An encoder rides on a motor's shaft. This part stops its body from turning, yet lets it follow the shaft.

- Datum: tops of two bosses z = 0, z rearward, on the shaft axis.
- Bosses: M3 threads at radius 27 on the x axis.
- Encoder body: 35 mm across, front at z = 9.8. Two flats at y = ±18 have M2.5 threads at z = 17.8.
- Encoder hub: 14 mm collar from z = 2.3, turning at 3000 rpm.
- Cover: everything within radius 32.
- Movement: 0.02 mm run-out every turn and about 0.1 mm along the shaft from heat. Keep the side force on the encoder under 5 N.
- The body must be adjustable by 6° either way about the shaft, then locked.
- Up to 100 °C; 20,000 a year.

The part must be soft across and along the shaft but stiff about it. Thin strips do this, each bending easily in one direction only. So it is a cross: two legs stand on the bosses and flex along x, and two arms hold the encoder and flex along y.

It is blanked from 0.4 mm hard 301 strip and formed on a multi-slide. The blank lies at 45° to the strip, so no bend runs along the grain.

Legs are 14 mm wide and arms 12 mm. They meet in a 32 mm disc at z = 8, 1.8 mm clear of the encoder. Its 17 mm hole clears the turning collar.

Estimated stiffness is 160 N/mm across, so 0.02 mm gives 3.2 N, and 145 N m/rad about the shaft. Both are to be tested. Arc slots in the feet, centred on the shaft, give the 6° of adjustment.

The model, in FreeCAD:

```python
"""Leaf spring. A cross coupling. Two legs stand on the rear shield and flex along x, two arms hold the encoder and flex along y:
160 N/mm across the shaft, 25 N/mm along it, and 145 N m/rad about it."""

import math

import FreeCAD as App
import Part
from FreeCAD import Vector

FLANGE_T = 10
HOUSING_L = 91.5
REAR_T = 7.5
REAR_Z = FLANGE_T + HOUSING_L
COVER_Z = REAR_Z + REAR_T
COVER_PILOT_L = 4.5
BOSS_R = 27
LEAF_T, LEAF_BEND, LEAF_H, LEAF_RING = 0.4, 1.6, 8, (17, 32)
LEG_X, LEG_W, ARM_W, LEAF_EDGE = 21.5, 14, 12, 3.3
TRIM = 6                                        # degrees either way, in the feet's slots
LEAF_Z = COVER_Z + COVER_PILOT_L
ENCODER_Z = LEAF_Z + LEAF_H + 1.8
BODY_PAD = 18
LEAF_SCREW_Z = 8
X, Y, Z = Vector(1, 0, 0), Vector(0, 1, 0), Vector(0, 0, 1)


def outline(corners, out):
    """An upright face along out, through square corners (out, z) or (out, z, corner radius). The last corner is sharp."""
    points = [out * c[0] + Z * c[1] for c in corners]
    edges, end = [], points[-1]
    for i, point in enumerate(points):
        radius = corners[i][2] if len(corners[i]) == 3 else 0
        back = (points[i - 1] - point).normalize()
        ahead = (points[(i + 1) % len(points)] - point).normalize()
        start = point + back * radius
        edges.append(Part.makeLine(end, start))
        end = point + ahead * radius
        if radius:
            middle = point + (back + ahead) * (radius * (1 - math.sqrt(0.5)))
            edges.append(Part.Arc(start, middle, end).toShape())
    return Part.Face(Part.Wire(edges))


def leaf_paths():
    """The underside of one leg, out to its foot, as (x, z); and of one arm, as (y, z)."""
    plate, top = LEAF_H - LEAF_T, ENCODER_Z - LEAF_Z + LEAF_SCREW_Z + LEAF_EDGE
    inner, outer = LEAF_BEND, LEAF_BEND + LEAF_T
    return ([(0, plate), (LEG_X, plate, inner), (LEG_X, 0, outer), (BOSS_R + LEAF_EDGE, 0)], [(0, plate), (BODY_PAD + LEAF_T, plate, outer), (BODY_PAD + LEAF_T, top)])


def trim_slot():
    """An arc about the shaft, in the foot on +x."""
    def at(radius, angle, along=0):
        return App.Rotation(Z, angle).multVec(Vector(radius, along, 0))

    r = 3.2 / 2
    arcs = [
        Part.Arc(at(BOSS_R + r, -TRIM), at(BOSS_R + r, 0), at(BOSS_R + r, TRIM)),
        Part.Arc(at(BOSS_R + r, TRIM), at(BOSS_R, TRIM, r), at(BOSS_R - r, TRIM)),
        Part.Arc(at(BOSS_R - r, TRIM), at(BOSS_R - r, 0), at(BOSS_R - r, -TRIM)),
        Part.Arc(at(BOSS_R - r, -TRIM), at(BOSS_R, -TRIM, -r), at(BOSS_R + r, -TRIM)),
    ]
    return Part.Face(Part.Wire([arc.toShape() for arc in arcs]))


(leg, arm), inner, outer = leaf_paths(), LEAF_BEND, LEAF_BEND + LEAF_T
leg_section = outline([*leg, (leg[-1][0], LEAF_T), (LEG_X + LEAF_T, LEAF_T, inner), (LEG_X + LEAF_T, LEAF_H, outer), (0, LEAF_H)], X)
arm_section = outline([*arm, (BODY_PAD, arm[-1][1]), (BODY_PAD, LEAF_H, inner), (0, LEAF_H)], Y)

leg_strip = leg_section.translated(Y * (-LEG_W / 2)).extrude(Y * LEG_W)
arm_strip = arm_section.translated(X * (-ARM_W / 2)).extrude(X * ARM_W)
slot = trim_slot().extrude(Z * LEAF_T)

leaf = Part.makeCylinder(LEAF_RING[1] / 2, LEAF_T, Vector(0, 0, LEAF_H - LEAF_T))
strips = [strip.rotated(Vector(), Z, half) for half in (0, 180) for strip in (leg_strip, arm_strip)]
leaf = leaf.multiFuse(strips).removeSplitter()
for half in (0, 180):
    leaf = leaf.cut(slot.rotated(Vector(), Z, half))

corners = [e for e in leaf.Edges if abs(e.Length - LEAF_T) < 0.001
           and (abs(e.CenterOfMass.x) > BOSS_R + LEAF_EDGE - 0.01 or e.CenterOfMass.z > arm[-1][1] - 0.01)]
leaf = leaf.makeFillet(1, corners)

leaf = leaf.cut(Part.makeCylinder(LEAF_RING[0] / 2, LEAF_H + 2, Vector(0, 0, -1)))
screw_z = arm[-1][1] - LEAF_EDGE
leaf = leaf.cut(Part.makeCylinder(2.7 / 2, 2 * BODY_PAD + 4, Vector(0, -BODY_PAD - 2, screw_z), Y))

result = leaf
Part.show(result)
```
